This cam limits the seasonal axis of a solar tracker to ±30°. It must press a switch near either end, then stop the axis solidly 1.2° past that range.

Datum: the shaft's axis, heights from the wall behind, angles at mid travel. The shaft is 29.98 mm, with a shoulder at height 5 and a key 8 wide, 3 proud, at -90°. A worm wheel sits on the cam at height 20.

Two fixed switches at ±14° point inward at height 15.2. Their 4 mm round plungers reach in to 41.3 mm radius and have 2 mm of stroke. The fixed stop is an aluminium nose at 180°, 10 mm wide, from 28 mm radius outward and up to height 10. The switches must never take the stop's load.

The drive can stall at 56 N m. Dry, greased enclosure; 25 a year.

Switching and stopping need separate features. The track, from height 12 to 20, has a radius of 41 mm for most of the travel, 0.3 clear of the plungers. Over the last 4° before the stop a ramp, blended at its foot, climbs to 42.7 mm and presses a plunger in by 1.4 of its 2 mm.

The stop is two hardened 8 mm pins, pressed in at 33 mm radius and ±133°, which hang down to the nose. Pin and nose touch when their centres are 9 mm apart sideways: asin(9/33) = 15.8°, so the axis stops at 180 - 133 - 15.8 = 31.2°.

At stall a pin takes 56 / 0.0318 = 1.76 kN. Over 8 mm of aluminium that peaks near 215 MPa, below the yield of 6061-T6, about 276.

The 44 mm hub clears the nose by 6 mm. The blank is laser-cut and faced on both sides, because it spaces the wheel. Track, bore and pin holes are milled in one setting, and the keyway is broached.

The part in FreeCAD (millimetres):

```python
"""Declination cam."""

import math
import FreeCAD as App
import Part
from FreeCAD import Vector

POLAR_TRAVEL, DEC_TRAVEL, OVERRUN = 163, 30, 1.2  # the limit switches open 1.5 degrees before; the pins stop OVERRUN after
LEAD_IN = 0.5
PRESS = 0.02
MESH_Z, FACE_W = 26, 12  # heights count from the plate that carries the drive
HUB_FROM = 5
HUB_D = 44
WHEEL_BORE = 30
KEY_W = 8
KEY_TOP = 3.3
CAM_FROM, CAM_R, CAM_LOBE, CAM_RAMP, CAM_FILLET = 12, 41, 42.7, 4, 7  # the ramp, in degrees of turn
PIN_D = 8
PIN_R = 33
LIMIT_ANGLE = 14
UP, DOWN = Vector(0, 0, 1), Vector(0, 0, -1)


def polar(r, angle):
    return r * math.cos(math.radians(angle)), r * math.sin(math.radians(angle))


def half_section(points):
    """The face of a turned piece, from its (radius, height) corners."""
    corners = [Vector(r, 0, z) for r, z in points]
    return Part.Face(Part.makePolygon(corners + corners[:1]))


def bored(shape, places, d, depth, into):
    for p in places:
        shape = shape.cut(Part.makeCylinder(d / 2, depth, p, into))
    return shape


def led_in(shape, places, d, depth, into, lead=LEAD_IN):
    """Bores with a lead-in chamfer at the mouth."""
    shape = bored(shape, places, d, depth, into)
    for p in places:
        shape = shape.cut(Part.makeCone(d / 2 + lead, d / 2, lead, p, into))
    return shape


TEETH_FROM = MESH_Z - FACE_W / 2
CAM_HUB = [(0, HUB_FROM), (HUB_D / 2 - LEAD_IN, HUB_FROM), (HUB_D / 2, HUB_FROM + LEAD_IN), (HUB_D / 2, CAM_FROM), (0, CAM_FROM)]
STOP_PINS = {POLAR_TRAVEL: [(PIN_R, 0)], DEC_TRAVEL: [polar(PIN_R, side * (POLAR_TRAVEL - DEC_TRAVEL)) for side in (1, -1)]}
travel = DEC_TRAVEL

crest = LIMIT_ANGLE + travel + OVERRUN
foot = crest - CAM_RAMP
foot_1, foot_2 = [Vector(*polar(CAM_R, side * foot), CAM_FROM) for side in (-1, 1)]
crest_1, crest_2 = [Vector(*polar(CAM_LOBE, side * crest), CAM_FROM) for side in (-1, 1)]
track = Part.Wire([
    Part.Arc(foot_1, Vector(CAM_R, 0, CAM_FROM), foot_2).toShape(),
    Part.LineSegment(foot_2, crest_2).toShape(),
    Part.Arc(crest_2, Vector(-CAM_LOBE, 0, CAM_FROM), crest_1).toShape(),
    Part.LineSegment(crest_1, foot_1).toShape(),
])
cam = Part.Face(track).extrude(Vector(0, 0, TEETH_FROM - CAM_FROM))

# the upright edges at the feet of the ramps
feet = [e for e in cam.Edges if abs(math.hypot(e.CenterOfMass.x, e.CenterOfMass.y) - CAM_R) < 0.01]
cam = cam.makeFillet(CAM_FILLET, feet)

hub = half_section(CAM_HUB).revolve(Vector(0, 0, 0), UP, 360)
cam = cam.fuse(hub).removeSplitter()
cam = led_in(cam, [Vector(0, 0, HUB_FROM)], WHEEL_BORE, TEETH_FROM, UP)

key_depth = WHEEL_BORE / 2 + KEY_TOP
cam = cam.cut(Part.makeBox(KEY_W, key_depth, TEETH_FROM, Vector(-KEY_W / 2, -key_depth, 0)))

pins = [Vector(x, y, TEETH_FROM) for x, y in STOP_PINS[travel]]
cam = bored(cam, pins, PIN_D - PRESS, TEETH_FROM - CAM_FROM, DOWN)

result = cam.removeSplitter()
Part.show(result)
```
